Behind the fibre ports of an optical module, a metal bulkhead ends 6.5 mm behind the cage stop, and the shoulders of two lens barrels, 5.2 across, stand at 7.0. The gap between them must be filled by a piece that stops radio noise at the slits round the barrels and the retainer, and pushes the barrels rearward onto their seats. The retainer is a separate piece that forms the bulkhead below the barrels' axes, 10.8 wide in an opening of 11.0. Their snouts are 2.9 in diameter, 6.25 apart and 4.55 above the body's underside; the cavity round them is 12.0 wide at the underside's level, narrows by 1.5 degrees a side going up, and has a floor at 1.65 and a roof at 7.5. Each snout carries a flange 3.8 across, from 5.1 to 5.7 behind the stop, which seats in the bulkhead. The piece is stretched on over flanges and snouts before the barrels go in, and 200,000 are needed each year.

It has to conduct, stretch and push, which points to silicone filled with nickel-graphite. Compression moulding in a die parted on the rear face keeps the 1.5 mm webs beside the holes true.

The sheet is 0.6 thick in a gap of 0.5. The 0.1 of squeeze makes contact on both faces and pushes the barrels back. The two holes are 2.8, 0.1 under the snouts, so they grip and leave no ring-shaped slit. On the way there they stretch over the 3.8 flanges, by 36%, so the silicone must be a grade rated to stretch at least 100% before it breaks.

The outline follows the cavity's leaning walls with 0.1 of overlap a side, about 12.1 wide at the bottom and 11.8 at the top. It also reaches 0.1 below the floor, to 1.55, so the lid presses it when it closes. The top stops at 6.9, clear of the roof. Corners are rounded 0.5.

CAD program (CadQuery, mm):

```python
"""Port gasket."""

from math import radians, tan
import cadquery as cq

SEAM_Z = 1.75
PORT_PITCH = 6.25
AXIS_Z = 4.55
PORT_X = (-PORT_PITCH / 2, PORT_PITCH / 2)  # transmit, receive
SNOUT_D = 2.9
SEAT_PLAY = 0.1
BARREL_Y = (7, 10.2)
GASKET_T, GASKET_TOP, GASKET_SQUEEZE = 0.6, 6.9, 0.1
INNER_W = 12
INNER_R = 0.5
DRAFT = 1.5

# Squeezed between the bulkhead and the barrels' shoulders, it draws their flanges home and shuts every slit round the retainer
low = SEAM_Z - SEAT_PLAY - GASKET_SQUEEZE
half = [(INNER_W / 2 - z * tan(radians(DRAFT)) + GASKET_SQUEEZE, z) for z in (low, GASKET_TOP)]

result = (
    cq.Workplane("XZ", origin=(0, BARREL_Y[0], 0))
    .polyline(half + [(-x, z) for x, z in half[::-1]])
    .close()
    .extrude(GASKET_T)
    .edges("|Y")
    .fillet(INNER_R)
    .pushPoints([(x, AXIS_Z) for x in PORT_X])
    .circle((SNOUT_D - GASKET_SQUEEZE) / 2)
    .cutBlind(GASKET_T)
)
```
